Two clamps on our bench sander should share one hand knob with an M6 male thread, so we need 40,000 a year for 20,000 machines.

On the tilting table it presses a 1.6 mm washer on a 2 mm steel bracket and screws into about 8 mm of tapped aluminium, open behind. To hold its share of the table's load it should clamp with about 2 kN. On the mitre gauge it presses the same washer on a plastic head 7 mm thick and screws into a steel bar 6 mm thick. There it must not come out below the bar, which slides in a slot. The gauge's fence swings beside it: 20 mm above the table, its back is 39 mm from the thread's axis when square, 26 mm at 45 degrees and 15 mm at full swing. The knob must clear it. The washer is 12 mm across. Hands will be dusty, and it is tightened without tools.

The gauge sets the thread's length. Washer, head and bar add up to 14.6 mm, so 14 mm of thread fills 5.4 mm of the bar and stays inside it. On the table the same length passes right through the 8 mm of aluminium.

The thread is a standard M6 x 16 hexagon bolt with glass-filled nylon moulded over its head, 2 mm of it below the head. The hexagon carries the torque, and 40,000 a year pays for the mould.

2 kN on an M6 needs about 0.2 x 6 x 2,000 = 2.4 N m. That is a hard grip on a small knob, so six ribs widen it to 28 mm, and it remains to be tried by hand. The ribs leave 12 mm to the fence at 45 degrees, but only 1 mm at full swing. The base narrows to 15 mm, just over the washer. The knob is 26 mm high and hollow from the top, with one web across, to keep the nylon from sinking.

The model, in OpenSCAD:

```openscad
// Table knob. Moulded over an M6 hexagon bolt.

$fn = 96;

eps = 0.01;

knob_neck = 2;
knob_waist = 10;
knob_top = 26;
HEX = [[5, 8, 3.5], [6, 10, 4]];  // thread, across flats, head height

module make_hex_bolt(d, length) {
    size = [for (row = HEX) if (row[0] == d) row][0];
    flats = size[1];
    height = size[2];
    cylinder(d = flats / cos(30), h = height, $fn = 6);
    translate([0, 0, -length])
        cylinder(d = d, h = length + eps);
}

// Turned body
top_fillet = 1;
side_tilt = atan((19.5 / 2 - 18 / 2) / (knob_top - knob_waist));
fillet_x = 18 / 2 - top_fillet / tan((90 + side_tilt) / 2);
fillet_steps = 24;

module body() {
    rotate_extrude()
        polygon(concat(
            [[0, 0], [15 / 2, 0], [19.5 / 2, knob_waist]],
            [for (i = [0 : fillet_steps])
                let (a = side_tilt + (90 - side_tilt) * i / fillet_steps)
                [fillet_x + top_fillet * cos(a),
                 knob_top - top_fillet + top_fillet * sin(a)]],
            [[0, knob_top]]
        ));
}

// Six drafted grip ribs, sloped off toward the top
rib_height = 15;
rib_corner = 1.2;

module rib() {
    translate([0, 0, knob_waist])
        intersection() {
            translate([10.5, 0, 0])
                hull()
                    for (x = [-1, 1], y = [-1, 1])
                        translate([x * (7 / 2 - rib_corner), y * (3.6 / 2 - rib_corner), 0])
                            cylinder(r1 = rib_corner,
                                     r2 = rib_corner - rib_height * tan(2),
                                     h = rib_height);
            cylinder(r1 = 17, r2 = 9, h = rib_height);
        }
}

// Two pockets in the top, with a web between them
web = 2.2 / 2;
pocket_floor = 10;
pocket_r = 6.8;

// Inward draft of the pocket walls at height z
function draft(z) = (knob_top - z) * tan(1);

module pockets() {
    z0 = pocket_floor - eps;
    z1 = knob_top + 2 * eps;
    difference() {
        translate([0, 0, pocket_floor])
            cylinder(r1 = pocket_r - draft(pocket_floor),
                     r2 = pocket_r - draft(knob_top + eps),
                     h = knob_top + eps - pocket_floor);
        rotate([90, 0, 0])
            linear_extrude(height = 3 * pocket_r, center = true)
                polygon([
                    [-web - draft(z0), z0],
                    [web + draft(z0), z0],
                    [web + draft(z1), z1],
                    [-web - draft(z1), z1]
                ]);
    }
}

difference() {
    union() {
        body();
        for (i = [0 : 5])
            rotate([0, 0, 60 * i])
                rib();
    }
    pockets();
    translate([0, 0, knob_neck])
        make_hex_bolt(6, 16);
}
```
